- Ties the top of a needle's arm to the top of its holder, across the joint between them.
- Both tops are level. Datum: the left end of the holder's rear face, with x to the right and y forward; the joint lies at y = 14. At the top, a pad on the holder reaches 10 mm further back than this face.
- The arm is 20 mm wide at its root, from x = 0. Two screws in one upright line, at x = 10, already hold it from behind.
- M4 threads: one in the arm at (6, 22), one in the holder at (26, 7).
- Wire pulls sideways with up to 30 N, 196 mm in front of the joint, and reverses all the time.
- The part rides on a fast head, so it should be light. 200 a year.

The sideways pull makes 30 × 0.196 = 5.9 N m at the joint. With both main screws in one upright line, only half the arm's width, 10 mm, works against it: about 590 N. A plate over the joint gives that moment a second path, through the friction under two more screws.

A flat plate is all it takes, since both tops are level. I have it laser-cut from 3 mm stainless steel and tumbled, so it needs no coating that could wear under the screw heads. The holes are 4.5 mm, so the tie never forces the arm out of line as it is tightened.

It is 38 mm wide over the holder and reaches 29 mm forward. The corner beyond the arm is cut away, because there is nothing under it to hold.

CAD program (OpenSCAD, mm):

```openscad
// Arm tie. Its underside lies on z = 0.
// The origin is 4 mm to the right of the datum, on the holder's rear face; forward is -y.

$fn = 96;

HOLDER_T = 14;
CLEAR = 4.5;  // M4
TIE_T = 3;
CORNER_R = 1;
eps = 0.01;

TIE_HOLES = [[2, -22], [22, -HOLDER_T / 2]];

module outline(corners, r) {
    offset(r = r)
        offset(delta = -r)
            polygon(corners);
}

module bore(points, d, depth) {
    for (p = points)
        translate([p[0], p[1], -eps])
            cylinder(d = d, h = depth + 2 * eps);
}

module arm_tie() {
    difference() {
        linear_extrude(height = TIE_T)
            outline([[-6, 0], [32, 0], [32, -HOLDER_T], [8, -29], [-6, -29]], CORNER_R);
        bore(TIE_HOLES, CLEAR, TIE_T);
    }
}

arm_tie();
```
